A take-out robot stands on a press on a hollow welded column. This part closes one end of the column, between its two side plates.

- Side plates: inner faces 200 mm apart, 550 mm long at the foot, 10 mm thick, mild steel. Higher up they run on past the front wall, to 1830 mm in all, as the sides of a hollow support under the traverse tube; its far end is open.
- Below is the base flange; the saddle under the traverse tube lies 479 mm above the flange's top.
- The robot's overhang tips the column with 10 kN·m along the side plates. Taken by the two end walls alone, 520 mm apart, that is about 20 kN of pull or push up each wall.
- The column is welded shut all round, then straightened with a flame and painted; air must get in and out.
- Indoors, dry.
- 240 a year.

The neighbours fix the outline: 200 × 479 mm, with square corners, so that the wall also holds the side plates apart and square while they are welded. I cut it by laser from 10 mm S235, the same steel as the sides, so one plate thickness serves the whole column.

Over the full width, 20 kN on 200 × 10 mm is 10 MPa. Thickness is therefore a matter of welding and stiffness, not strength.

A closed column needs a vent for hot air and for drying paint. I put one 65 mm hole on the centre line, 100 mm below the top. There the section is 135 × 10 mm and the stress 15 MPa, still small. The laser cuts the hole with the outline, so the wall needs no other operation before welding.

The part in CadQuery (millimetres):

```python
"""Pedestal wall, drawn lying flat: y is the height above the base flange's top, z the thickness. COLUMN_TOP counts from the flange's underside."""

import cadquery as cq

SKIM = 0.5  # the pedestal and its tube are too large to mill: their seats are ground so deep
TUBE_H = 150
TUBE_TOP = 660
TUBE_BOTTOM = TUBE_TOP + SKIM - TUBE_H
FLANGE_T = 20 - SKIM
COLUMN_W = 220
COLUMN_T = 10
SADDLE_T = 12
COLUMN_TOP = TUBE_BOTTOM - SADDLE_T
SLING_D = 65


def make_pedestal_wall():
    return (
        cq.Workplane("XY")
        .box(COLUMN_W - 2 * COLUMN_T, COLUMN_TOP - FLANGE_T, COLUMN_T, centered=(True, False, False))
        .cut(cq.Workplane("XY").center(0, COLUMN_TOP - 120).circle(SLING_D / 2).extrude(COLUMN_T))  # vent
    )


result = make_pedestal_wall()
```
